Plastic creeps under a tight screw. At each end of a power module, one piece has to carry the mounting screw's force past the plastic housing to the copper base; 100,000 are needed a year.

- Datum: top of the base, on the screw's axis.
- Base: copper, 6.3 mm hole, ending 5.25 mm from the axis. Pressure on it: 110 MPa at most.
- Screw: M5 with a washer 10 mm across, up to 4 kN.
- Housing: moulded round the piece, floor top at 3.46 mm. The washer must not touch it, and the piece must hold it down.
- The base's hole, not this piece, limits how far the screw can shift.

The screw may shift 0.65 mm in the base's hole, so a 7.3 mm bore, with 1.15 mm all round, never touches it first. With a 9 mm outside, the wall has 21.8 mm² and carries 4 kN at 184 MPa. That suits free-cutting brass, which turns quickly from bar and is then nickel-plated.

The same ring on copper would press too hard, so the foot widens to 10.4 mm, just inside the base's end. That gives 43 mm² and 93 MPa.

The flange is 2.5 mm high, with a groove 1.3 mm wide cut down to 9 mm in its middle. Plastic flows into the groove, and the collar above it holds the housing down. A height of 3.86 mm leaves the top 0.4 mm above the floor, clear of the plastic.

The part in FreeCAD (millimetres):

```python
"""Mounting bush. The mounting screw clamps it on the base (4 kN: 184 MPa in its wall, 93 on the copper); its waist holds the housing down."""

import FreeCAD as App
import Part
from FreeCAD import Vector

BASE_T = 3.04
BUSH_D, BUSH_BORE, BUSH_PROUD = 9, 7.3, 0.4
FLANGE_D, FLANGE_H, WAIST_W = 10.4, 2.5, 1.3
FLOOR_Z = 6.5
BUSH_H = FLOOR_Z + BUSH_PROUD - BASE_T

lip_h = (FLANGE_H - WAIST_W) / 2
lower_lip = Part.makeCylinder(FLANGE_D / 2, lip_h)
upper_lip = Part.makeCylinder(FLANGE_D / 2, lip_h, Vector(0, 0, FLANGE_H - lip_h))

bush = Part.makeCylinder(BUSH_D / 2, BUSH_H)
bush = bush.multiFuse([lower_lip, upper_lip])
bush = bush.cut(Part.makeCylinder(BUSH_BORE / 2, BUSH_H + 2, Vector(0, 0, -1)))

result = bush.removeSplitter()
Part.show(result)
```
